- Keeps eight battery cells, with live metal cans, off the steel floor of their case.
- Room on that floor: 474 mm between the end plates and 176 mm between the linings of the side walls.
- The cells stand on it in a row, each 174 × 54 mm and 4.1 kg. On assembly they are lowered in one by one and pushed up to 14 mm along it.
- It stays for the battery's life, through the shaking of a truck on hard wheels.
- The pack's voltage stays below 30 V.
- 100 a year.

What wears through an insulator here is rubbing, not voltage. I take polycarbonate sheet, 2 mm thick: it is tough, the cells slide on it, and a burr on the steel floor will not work through it as it would through a film. Eight cells weigh 33 kg and press on it with less than 5 kPa.

It is one rectangle, cut to size and glued down, so no joint lies under a cell for an edge to catch on while the stack is pushed up. It measures 472 × 174 mm, which leaves 1 mm on every side. That lets it drop in past the welds' small errors. A cell that sits off centre overhangs it by 2 mm at most, and stands clear of the steel there.

The model, in OpenSCAD:

```openscad
// Floor liner. Keeps the cells' cans off the steel.

$fn = 96;

CELL_W = 174;
CELL_T = 54;
CELLS = 8;
PAD_T = 3;
PAD_FITTED = 2;
LINER_T = 2;
CELL_PITCH = CELL_T + PAD_FITTED;
STACK_L = CELLS * CELL_PITCH + PAD_FITTED;
PRESS_TRAVEL = (CELLS + 1) * (PAD_T - PAD_FITTED) + 5;  // with the pressure plate drawn back, the free stack has 5 to spare
PRESS_T = 6;
CASE_INSIDE = PRESS_TRAVEL + PRESS_T + STACK_L + 2 * LINER_T;
FLOOR_LINER_W = CELL_W;
width = FLOOR_LINER_W;
length = CASE_INSIDE - 2;

translate([-length / 2, -width / 2, 0])
    cube([length, width, LINER_T]);
```
